This block locks a 1/2-13 UNC stud into framing channel: it passes a 22.2 mm mouth lengthwise, turns clockwise between walls 35.9 to 37.5 mm apart, and must stop itself no more than 12 degrees past square. It then grips two lips, 1.9 to 2.7 mm thick with inner faces 22.2 mm apart, against sliding, while the stud pulls up to 27 kN along its axis and must not turn in the block. Under the block it must hold the flat top turn of a 1 mm wire spring, 15.4 mm outside; in degrees from the block's length, seen from above, that turn runs from 122 through 180 and 270 to 50, and the wire climbs 2.8 mm to it from 230 through 140 to 50. We need 500,000 a year for dry indoor use.

The block needs a hard biting face on a tough core, so I use S235, headed and coined cold, tapped, case-hardened and zinc plated. The lugs are folded and the stud is punched fast only after that, and a hard case would crack there. Stop-off paint must therefore keep the case off the underside and the lowest 3 mm of the hole.

It is 34.9 × 20 × 11 mm. Two opposite corners are cut to a 15 mm arc and stay within 17.45 mm of the axis, so they clear the walls. The two full corners reach 19.9 mm and stop the turn, 9.5 degrees past square at worst.

The grooves are 24.5 mm apart, 5 mm wide and 1.8 mm deep, with seven alternating teeth each. Their inner rims are rolled to lead in a skewed lip.

The spring's turn lies in a recess 15.6 mm across and 1 mm deep. Four lugs at 30, 170, 210 and 350 degrees fold over it. They clear the free spring's climbing wire, which is still low at 210 and 170 degrees, and avoid the middle of the long sides, where only 2.2 mm of wall remains. Four punch prints at the thread's lower end lock the stud.

At 27 kN the section beside the hole is at its limit, so a load test must confirm it.

The model, in CadQuery:

```python
"""Nut body."""

import math

import cadquery as cq

LENGTH, WIDTH, THICK = 34.9, 20, 11
EDGE_R, END_R, TURN_R, END_SLOPE = 1.5, 0.7, 15, 3
GROOVE_SPAN = 24.5  # the lips' centres are 24.9 apart in 12 gauge channel and 24.1 in 14 gauge
GROOVE_W, GROOVE_DEPTH, GROOVE_SLOPE = 5, 1.8, 65
FLOOR_Z = THICK - GROOVE_DEPTH
RIM_R = 1.5  # the rolled inner rim leads a skewed lip into the groove
TEETH, TOOTH_PITCH, TOOTH_BASE, TOOTH_REACH, TOOTH_H = 4, 4.8, 4.4, 3.5, 1.4
SWELL_SPAN, SWELL_L, SWELL_H, SWELL = 22, 6, 3, 0.2  # the grooves' metal bulges out under their ends
SINK_TOP = 14
SINK_UNDER = 13.2  # takes the stud's staked end
SEAT_D, SEAT_DEPTH, SEAT_FILLET = 15.6, 1, 0.4  # recess for the spring's top turn
LUG_ANGLES, LUG_ARC = (30, 170, 210, 350), 20  # the recess's rim is peened over the wire, clear of its rise
LUG_ROOT, LUG_TIP = 2.9, 0.5  # thickness of a lug
CHISEL_R, CHISEL_W, CHISEL_DEPTH = 10.7, 1.2, 1.6
THREAD_D = 12.7
STAKES, STAKE_CIRCLE, STAKE_D = 4, 11.4, 3  # centre punches crush both threads on the pitch line
WIRE = 1
TOP_R = 7.2


def toothed_groove():
    """The room of one groove in the face z = 0; the teeth of its two walls alternate."""
    wall = GROOVE_W / 2
    corners = [  # its ridge falls from the wall to the floor
        (wall, -TOOTH_BASE / 2, -GROOVE_DEPTH),
        (wall, TOOTH_BASE / 2, -GROOVE_DEPTH),
        (wall - TOOTH_REACH, 0, -GROOVE_DEPTH),
        (wall, 0, TOOTH_H - GROOVE_DEPTH),
    ]
    sides = [
        cq.Face.makeFromWires(cq.Wire.makePolygon(corners[:i] + corners[i + 1 :], close=True))
        for i in range(4)
    ]
    tooth = cq.Solid.makeSolid(cq.Shell.makeShell(sides))
    half_turn = cq.Location((0, 0, 0), (0, 0, 1), 180)

    floor = wall - GROOVE_DEPTH / math.tan(math.radians(GROOVE_SLOPE))
    groove = (
        cq.Workplane("XZ")
        .polyline(
            [
                (-wall, 0),
                (-floor, -GROOVE_DEPTH),
                (floor, -GROOVE_DEPTH),
                (wall, 0),
                (GROOVE_W, 0),
                (GROOVE_W, GROOVE_DEPTH),
                (-GROOVE_W, GROOVE_DEPTH),
                (-GROOVE_W, 0),
            ]
        )
        .close()
        .extrude(WIDTH, both=True)
        .edges(cq.selectors.NearestToPointSelector((-wall, 0, 0)))
        .fillet(RIM_R)
    )
    outer = cq.Workplane("XY").rarray(1, TOOTH_PITCH, 1, TEETH).eachpoint(lambda loc: tooth.moved(loc))
    inner = (
        cq.Workplane("XY")
        .rarray(1, TOOTH_PITCH, 1, TEETH - 1)
        .eachpoint(lambda loc: tooth.moved(loc * half_turn))
    )
    return groove.cut(outer).cut(inner)


def block_half(height):
    """The block above the grooves' floors, or below them for a negative height."""
    inset = abs(height) * math.tan(math.radians(END_SLOPE))
    turn_x = LENGTH / 2 - TURN_R
    full = (  # two full corners stop the turn
        cq.Workplane("XZ", origin=(0, 0, FLOOR_Z))
        .polyline([(-turn_x, 0), (LENGTH / 2, 0), (LENGTH / 2 - inset, height), (-turn_x, height)])
        .close()
        .extrude(-WIDTH / 2)
    )
    swung = (  # two corners swing clear of the channel's walls
        cq.Workplane("XZ", origin=(turn_x, 0, FLOOR_Z))
        .polyline([(0, 0), (TURN_R, 0), (TURN_R - inset, height), (0, height)])
        .close()
        .revolve(90, (0, 1, 0), (0, 0, 0))
        .intersect(cq.Workplane("XY").box(2 * LENGTH, WIDTH, 4 * THICK))
    )
    side = full.union(swung)
    half = side.union(side.rotate((0, 0, 0), (0, 0, 1), 180))
    half = half.edges("|X and >Z" if height > 0 else "|X and <Z").fillet(EDGE_R)
    return (
        half.edges()
        .filter(
            lambda e: abs(e.Center().x) > LENGTH / 4
            and abs(e.Center().y) > 1
            and abs(e.Center().z - FLOOR_Z) > 0.01
        )
        .fillet(END_R)
    )


def coined_body(hole):
    groove = toothed_groove().val()
    swell = (
        cq.Workplane("XZ")
        .moveTo(SWELL_L / 2, 0)
        .ellipseArc(SWELL_L / 2, SWELL_H / 2, 0, 180)
        .close()
        .revolve(360, (0, 0, 0), (1, 0, 0))
        .val()
    )
    swells = (
        cq.Workplane("XY", origin=(0, 0, FLOOR_Z))
        .rarray(SWELL_SPAN, WIDTH + 2 * SWELL - SWELL_H, 2, 2)
        .eachpoint(lambda loc: swell.moved(loc))
    )
    grooves = (
        cq.Workplane("XY", origin=(0, 0, THICK))
        .polarArray(GROOVE_SPAN / 2, 0, 360, 2)
        .eachpoint(lambda loc: groove.moved(loc))
    )
    seat = cq.Workplane("XY").circle(SEAT_D / 2).extrude(SEAT_DEPTH).faces(">Z").edges().fillet(SEAT_FILLET)
    bore = (
        cq.Workplane("XZ")
        .polyline(
            [
                (0, SEAT_DEPTH),
                (SINK_UNDER / 2, SEAT_DEPTH),
                (hole / 2, SEAT_DEPTH + (SINK_UNDER - hole) / 2),
                (hole / 2, THICK - (SINK_TOP - hole) / 2),
                (SINK_TOP / 2, THICK),
                (0, THICK),
            ]
        )
        .close()
        .revolve(360, (0, 0, 0), (0, 1, 0))
    )
    return (
        block_half(GROOVE_DEPTH)
        .union(block_half(-FLOOR_Z))
        .union(swells)
        .cut(grooves)
        .cut(seat)
        .cut(bore)
    )


peened = True

body = coined_body(THREAD_D)  # 1/2-13 UNC right through
if peened:
    wire_z = SEAT_DEPTH - WIRE / 2
    tip_z = wire_z - WIRE / 2 - LUG_TIP
    bend = WIRE / 2 * math.sqrt(0.5)
    lug = (  # each lug wraps the wire as far as its middle
        cq.Workplane("XZ")
        .moveTo(TOP_R, wire_z - WIRE / 2)
        .threePointArc((TOP_R + bend, wire_z - bend), (TOP_R + WIRE / 2, wire_z))
        .lineTo(TOP_R + LUG_ROOT, wire_z)
        .lineTo(TOP_R + LUG_ROOT, tip_z)
        .lineTo(TOP_R, tip_z)
        .close()
        .revolve(LUG_ARC, (0, 0, 0), (0, 1, 0))
    )
    chisel = (
        cq.Workplane("XZ")
        .polyline(
            [
                (CHISEL_R, CHISEL_DEPTH),
                (CHISEL_R - 2 * CHISEL_W, -CHISEL_DEPTH),
                (CHISEL_R, -CHISEL_DEPTH),
            ]
        )
        .close()
        .revolve(LUG_ARC, (0, 0, 0), (0, 1, 0))
    )
    for angle in LUG_ANGLES:
        body = body.union(lug.rotate((0, 0, 0), (0, 0, 1), angle - LUG_ARC / 2))
    for angle in LUG_ANGLES:
        body = body.cut(chisel.rotate((0, 0, 0), (0, 0, 1), angle - LUG_ARC / 2))

    stake = cq.Solid.makeCone(STAKE_D / 2, 0, STAKE_D / 2)
    body = body.cut(
        cq.Workplane("XY", origin=(0, 0, SEAT_DEPTH))
        .polarArray(STAKE_CIRCLE / 2, 180 / STAKES, 360, STAKES)
        .eachpoint(lambda loc: stake.moved(loc))
    )

result = body
```
